Small part, many neighbours: the rear closure of a robot wrist's motor. z = 0 is the motor case's rim, z away from the motor.

The case is Ø61 outside and Ø50.06 inside, with four M2.5 threads on a 55.5 circle at 30, 110, 250 and 330°. The rotor's rear bearing, 25 x 32 x 4, starts at z = -2. It must float axially on a wave spring 1 mm high when fitted. The windings end at z = -3. A Ø24 shaft passes through.

Behind you, at z = 6, sits a Ø48 brake of 1 Nm with three screws on a 42 circle, at 90, 210 and 330°. Its disc has a Ø29 hub, which turns with the shaft and also starts at z = 6. A circuit board stands on two M2.5 posts at ±60°, and its heat sink is held by two M2.5 screws at ±140°, all on the 55.5 circle. The sink's heat has to go through you into the case. Three per robot, 300 a year.

The bearing seat must be concentric with the spigot, and the part has to conduct heat, so it is turned from 6061-T6 bar.

A Ø50 spigot, 2 mm long, centres it in the case to within 0.03 mm and stops 1 mm short of the windings. The Ø61 plate is 6 mm thick and covers the case's whole rim, which gives the heat its path. The bearing's seat is Ø32.012, so the outer ring can slide. It is 5 mm deep: 4 for the bearing and 1 for the spring. A 3 mm floor with a Ø27 hole backs the spring and clears the shaft by 1.5 mm. The hole alone doesn't clear the brake disc's hub: that is Ø29 and starts flush with the floor's outer face, so it would rub round the hole's edge. That face therefore has a recess round the hole, Ø30 and 0.5 mm deep, which still leaves 2.5 mm of floor.

Four Ø2.9 holes take the case screws. The brake's three M2.5 threads lie where plate and spigot together are 8 mm thick. The four threads for posts and heat sink share the 55.5 circle with the case screws, at angles between them.

CAD program (build123d, mm):

```python
"""Wrist end shield. Here z = 0 is the mouth of the joint's housing, and the motor case's rim lies at z = 82."""

import math
from dataclasses import dataclass
from build123d import *

JOINT_SIZES = dict(
    name=("Shoulder", "Elbow", "Wrist"),
    neck=(166, 146, 84),  # diameter of the output neck and of the side stub
    barrel=(173, 152, 91),
    bulge=(117, 104, 58),  # radius of the finned back
    bulge_half=(30, 24, 38),  # degrees to the middle of its corners
    corner=(38, 32, 23),
    step_z=(32, 40, 31),  # the bulge starts here
    crease_z=(52, 54, 51),  # and has its full size here
    stub_z=(96, 89, 73.5),
    stub=(103, 93, 55),
    seam_z=(174, 156, 121),  # height of the slanted cover seam on the axis
    seam_slope=(12, 11, 10),
    top_z=(236, 222, 153),
    top_drop=(14, 16, 3),  # the cover's top falls so far toward the stub
    top_edge=(16, 13, 6),
    fin_pitch=(13, 9.5, 6.5),
    fin_ball=(8, 6, 4),  # diameter of the grooves between the fins
    fin_depth=(3, 2.5, 1.8),
    wall=(6, 5.5, 4.5),
    cover_screw=((4, 12), (4, 12), (3, 10)),
    band=(24, 5, 1.5),  # from the running gap to the neighbour's stub
    socket=(146, 130, 71),
    socket_depth=(19, 19, 12),
    rim_count=(16, 16, 12),
    rim_screw=((6, 20), (5, 16), (3, 12)),
    rim_at=(10, 10, 5.5),  # radial screws from the socket's mouth
    gear_d=(155, 135, 76),  # the neck's bore
    gear_h=(79, 73, 42),  # output bearing, cup and circular spline together
    spline_d=(155, 135, 70),  # of the bare gear sets, sizes 45, 40 and 20
    gear_pcd=(140, 120, 62),
    gear_screw=((6, 70), (5, 65), (3, 30)),
    case_pcd=(140, 120, 68),  # the screws that go into the housing
    case_screw=(None, None, (3, 12)),  # the wrist's motor is as wide as its gear's bolt circle, and has screws of its own
    race=((90, 130, 16), (70, 100, 13), (35, 60, 10)),  # crossed roller bearings CRBH 9016, 7013 and 3510
    roller=(9, 7, 5),
    race_z=(3, 3, 1.5),  # behind the lip of its cap
    abutment=(4, 3, 3),  # height of the shoulders that clamp its rings
    cap_pcd=(142.5, 120, 68),
    cap_screw=((5, 25), (5, 20), (2.5, 14)),  # tightened crosswise to 4.5, 3 and 0.55 N m
    spacer_bore=(118, 104, 52.4),
    spacer_lip=(118, 90, 48),  # its bore behind the output bearing
    flex_d=(114, 101, 51),
    wave_h=(18, 16, 9),
    boss_z=(22, 22, 13),  # face of the cup's boss
    boss_pcd=(60, 50, 24),  # eight screws draw output flange, hub and boss together
    boss_screw=((10, 50), (10, 45), (5, 25)),
    boss_dowel=((6, 40), (6, 40), (3, 20)),
    boss_dowel_pcd=(68, 58, 28),
    dowel=((6, 20), (6, 20), (3, 12)),
    pilot=(36, 32, 16),
    o_rings=((122, 122, 34), (96, 107, 30), (50, 54, 14)),  # bores: behind the output bearing, on both sides of the circular spline, round the flange's pilot
    shaft_seal=((40, 47, 4), (40, 47, 4), (20, 26, 4)),
    tube_seal=((25, 32, 4), (25, 32, 4), (12, 16, 3)),
    web=(14, 9, 5),
    cup=(116, 106, 54),
    case_d=(127, 109, 61),
    case_flange=(8, 8, 10),
    stator_d=(112, 96, 50),
    rotor_d=(80, 70, 35),
    stack=(46, 34, 25),
    end_turn=(5, 4.5, 3.5),  # each tooth has its own coil
    poles=(20, 20, 14),
    shield_h=(11, 14, 8),
    shield_spigot=(5, 5, 2),
    shield_screw=((4, 16), (3, 16), (2.5, 12)),
    bearings=(("Large", "Large", "Middle"), ("Large", "Large", "Middle"), ("Small", "Middle", "Miniature")),  # front, rear and round the cable tube
    shaft_bore=(30, 30, 13),
    shaft_step=(2, 2, 1),  # its two ends are so much thinner than their bearings
    nose_flat=(1, 1, 0.5),
    nose_tip=(5, 5, 2.8),  # stands out of the wave generator
    circlip=((36, 1.75, 4.2), (36, 1.75, 4.2), (18, 1.2, 2.5)),  # DIN 471 for shafts of 38 and 19: the groove's diameter, the ring's thickness and greatest width
    circlip_lug=((5.8, 2.5), (5.8, 2.5), (3.9, 2)),  # height, and the hole for the pliers
    tube=((25, 1.5), (25, 1.5), (12, 1.5)),  # cable tube: diameter and wall
    way=(22, 22, 10),  # the cables' hole in the output flange
    brake_d=(86, 86, 48),
    brake_h=(19, 19, 13),
    brake_screw=((4, 25), (4, 25), (2.5, 18)),
    post=((3, 35), (3, 35), (2.5, 28)),
    post_pcd=(103.5, 103.5, 55.5),
    sink_screw=((3, 45), (3, 45), (2.5, 35)),  # through board and heat sink
    sink_half=(30, 30, 40),  # degrees from the heat sink's middle to its screws
    sink_back=(59.5, 59.5, 36),
    board_d=(112, 112, 68),
    tongue=((72, 46), (72, 46), (43.5, 28)),  # reach and width of the board's power stage, in the bulge
    tracks=((21, 28.5), (21, 28.5), (14.5, 21)),  # radii of the output and motor encoder tracks
    power_d=(4.4, 4.4, 2.7),  # each 48 V core, 6 or 2.5 mm2
    lead_d=(4.4, 4.4, 1.6),  # each of the motor's three leads, 6 or 0.75 mm2
    lead_slot=(16, 16, 8),  # the grommet's seat
    lead_neck=(14, 14, 6),  # and the way from there to the motor case's rim
    channel=(72.5, 64, 37.2),  # the cables rise here between motor and stub
    riser=((91.5, 63), (91.5, 63), (49, 38)),  # and the motor's and the brake's leads here
    plug_r=((22, 43, 64.5, 44, 36), (22, 43, 64.5, 44, 36), (13, 25, 39, 27.5)),  # sockets for stub, tube, motor, brake and the fused branch to the wrist
    plug=((12, 28, 22), (12, 28, 22), (7, 16, 18)),
    pin_hole=(3.2, 3.2, 1.6),  # for the sockets' power pins
)
BEARINGS = {"Large": (40, 52, 7), "Middle": (25, 32, 4), "Small": (20, 27, 4), "Miniature": (12, 18, 4)}  # 6808, 6705, 6704 and 6701
RUNNING_GAP = 1.5
STUB_BLEND = 3
LIP = 1.5
WAVE_SPRING = 1
WINDING_GAP = 1
PILOT_H = 8
HUB_H = 4.5
CAP_DRAW = 0.3
READER = (6, 6, 4)
READ_GAP = 1
SHIELD_ANGLES = (30, 110, 250, 330)
POST_ANGLES = (60, 300)
HUB_RECESS = (30, 0.5)  # diameter and depth; the brake disc's hub is 29 and starts flush with the plate
SLIP = 0.04
BEARING_FIT = 0.012
LEAD_IN, REAMING, DRILL_POINT = 0.6, 0.25, 140
SUNK = 0.3
G14, G18 = 13.16, 9.73  # pipe threads G1/4 and G1/8
PITCH = {2.5: 0.45, 3: 0.5, 4: 0.7, 5: 0.8, 6: 1, 8: 1.25, 10: 1.5, 12: 1.75, G18: 0.907, G14: 1.337}
TAP_DRILL = {2.5: 2.05, 3: 2.5, 4: 3.3, 5: 4.2, 6: 5, 8: 6.8, 10: 8.5, 12: 10.2}
CLEAR = {2.5: 2.9, 3: 3.4, 4: 4.5, 5: 5.5, 6: 6.6, 8: 9, 10: 11, 12: 13.5}
HEAD = {2.5: 4.5, 3: 5.5, 4: 7, 5: 8.5, 6: 10, 8: 13, 10: 16, 12: 18}


class Size:
    """One column of JOINT_SIZES, and the heights at which its parts follow each other along the axis."""

    def __init__(self, column, taller=0):
        for word, values in JOINT_SIZES.items():
            setattr(self, word, values[column])
        self.seam_z, self.top_z = self.seam_z + taller, self.top_z + taller
        self.race_end, self.pilot_end = self.race_z + self.race[2], self.race_z + PILOT_H
        self.cap_end = self.race_end - CAP_DRAW
        self.seat_z = self.gear_h + self.case_flange
        self.shelf_z = self.seat_z + 2 * self.gear_screw[0] + 2
        self.wave_z = self.gear_h - 1 - self.wave_h
        self.front, self.rear, self.inner = (BEARINGS[name] for name in self.bearings)
        self.floor_z = self.gear_h + 4
        self.front_z = self.floor_z - self.front[2]
        self.seal_z = self.front_z - LIP - self.shaft_seal[2]
        self.nose_end = self.seal_z - 0.5
        self.nose_z = self.nose_end - self.wave_h
        self.tip_z = self.nose_z - self.nose_tip
        self.stack_z = self.floor_z + WINDING_GAP + self.end_turn
        self.stack_end = self.stack_z + self.stack
        self.rear_z = self.stack_end + self.end_turn + WINDING_GAP
        self.case_end = self.rear_z + self.shield_spigot
        self.brake_z = self.rear_z + self.shield_h
        self.board_z = self.brake_z + self.post[1]
        self.track_z = self.board_z - READER[2] - READ_GAP
        self.shaft_end, self.tube_end = self.track_z - HUB_H, self.board_z - READ_GAP - 0.5
        self.spigot_z = -self.band - self.socket_depth + (0.5 if self.band > RUNNING_GAP else 0)
        self.tube_d, self.tube_bore = self.tube[0] - SLIP, self.tube[0] - 2 * self.tube[1]
        self.nose, self.tail = self.front[0] - self.shaft_step, self.rear[0] - self.shaft_step
        self.rotor_seat = self.front[0] * 1.1
        self.shield_pcd = (self.case_d + self.stator_d) / 2
        self.brake_pcd = self.brake_d - HEAD[self.brake_screw[0]] - 1.5
        self.boss_r = HEAD[self.cover_screw[0]] / 2 + 2


SHOULDER, ELBOW, WRIST = SIZES = [Size(column) for column in range(3)]
DOWN = (Align.CENTER, Align.CENTER, Align.MAX)


def polar(radius, degrees):
    return radius * math.cos(math.radians(degrees)), radius * math.sin(math.radians(degrees))


def tan(degrees):
    return math.tan(math.radians(degrees))


def facing(at, out):
    """A place on a face; its z points out of the metal."""
    return Location(Plane(at, z_dir=out))


def on_circle(pcd, angles, z, out):
    return [facing((*polar(pcd / 2, angle), z), (0, 0, out)) for angle in angles]


def bolt_circle(pcd, count, z, out, start=0):
    return on_circle(pcd, [start + 360 * k / count for k in range(count)], z, out)


@dataclass
class Holes:
    """Like holes. A blind tapped one is drilled three pitches deeper than its thread; sink is a counterbore's diameter and depth, cone a countersink's diameter."""

    places: list
    d: float
    depth: float
    tapped: bool = False
    through: bool = False
    sink: tuple = None
    cone: float = 0
    reamed: bool = False
    fine: float = 0  # the pitch, if it is not the coarse one
    above: float = 0  # on a slanted or blended face the hole starts so far above its place

    @property
    def pitch(self):
        return self.fine or PITCH[self.d]

    @property
    def tap_drill(self):
        return self.d - self.fine if self.fine else TAP_DRILL[self.d]

    @property
    def drilled(self):
        return self.depth + (3 * self.pitch if self.tapped and not self.through else 0)

    def seats(self):
        """Where the screws' heads bear."""
        return [place * Pos(0, 0, -self.sink[1] if self.sink else -SUNK if self.cone else 0) for place in self.places]

    def threads(self):
        return [{"male": False, "d": self.d, "pitch": self.pitch, "from": place.position, "to": (place * Pos(0, 0, -self.depth)).position} for place in self.places]


def drill(*groups):
    for holes in groups:
        steps = [(holes.d, holes.depth)]
        if holes.drilled > holes.depth:
            steps.append((holes.tap_drill, holes.drilled))
        if holes.sink:
            steps.append(holes.sink)
        with Locations(*[place * Pos(0, 0, holes.above) for place in holes.places]):
            for d, depth in steps:
                Cylinder(d / 2, depth + holes.above, align=DOWN, mode=Mode.SUBTRACT)
            if holes.reamed:
                r, bottom = (holes.d - REAMING) / 2, -holes.depth - LEAD_IN
                add(turned([(0, 0), (r, 0), (r, bottom), (0, bottom - r / tan(DRILL_POINT / 2))]), mode=Mode.SUBTRACT)
            if holes.cone:
                add(turned([(0, -holes.cone / 2), (holes.cone / 2 + SUNK, SUNK), (holes.cone / 2 + SUNK, STUB_BLEND), (0, STUB_BLEND)]), mode=Mode.SUBTRACT)


def chamfered(points):
    """The corners of an outline; a third number is the chamfer on that corner, or if negative its radius, which is left to round."""
    out = []
    for k, (u, v, *size) in enumerate(points):
        if not size or size[0] < 0:
            out.append((u, v))
            continue
        for other in (points[k - 1], points[(k + 1) % len(points)]):
            share = size[0] / math.dist((u, v), other[:2])
            out.append((u + (other[0] - u) * share, v + (other[1] - v) * share))
    return out


def coves(points):
    return [(u, v, -size[0]) for u, v, *size in points if size and size[0] < 0]


def section(points):
    """The half section of a turned piece, as radii and heights."""
    with BuildSketch(Plane.XZ) as half:
        Polygon(*chamfered(points), align=None)
        for u, v, radius in coves(points):
            fillet(half.vertices().sort_by_distance((u, v, 0))[0], radius)
    return half.sketch


def turned(points):
    with BuildPart() as piece:
        revolve(section(points), Axis.Z)
    return piece.part


def end_shield_section(j):
    """The rear bearing slides in its seat, on a wave spring. A recess keeps the floor off the brake disc's turning hub."""
    recess, bottom = HUB_RECESS[0] / 2, j.brake_z - HUB_RECESS[1]
    seat, spigot, lip, floor = (j.rear[1] + BEARING_FIT) / 2, j.stator_d / 2, j.rear[1] / 2 - 2.5, j.rear_z + j.rear[2] + WAVE_SPRING
    return [(seat, j.rear_z, 0.4), (spigot, j.rear_z, 0.4), (spigot, j.case_end), (j.case_d / 2, j.case_end, 0.3), (j.case_d / 2, j.brake_z, 0.4), (recess, j.brake_z, 0.2), (recess, bottom), (lip, bottom, 0.3),
            (lip, floor), (seat, floor)]


def post_places(j, z):
    return on_circle(j.post_pcd, POST_ANGLES, z, 1)


def sink_places(j, z):
    return on_circle(j.post_pcd, (180 - j.sink_half, 180 + j.sink_half), z, 1)


def end_shield_holes(j):
    plate = j.shield_h - j.shield_spigot
    return [Holes(on_circle(j.shield_pcd, SHIELD_ANGLES, j.brake_z, 1), CLEAR[j.shield_screw[0]], plate, through=True),
            Holes(bolt_circle(j.brake_pcd, 3, j.brake_z, 1, 90), j.brake_screw[0], j.shield_h, tapped=True, through=True),
            Holes(post_places(j, j.brake_z) + sink_places(j, j.brake_z), j.post[0], j.shield_h if j.post_pcd < j.stator_d else plate, tapped=True, through=True)]


j = WRIST

with BuildPart() as shield:
    revolve(section(end_shield_section(j)), Axis.Z)
    drill(*end_shield_holes(j))

result = shield.part
```
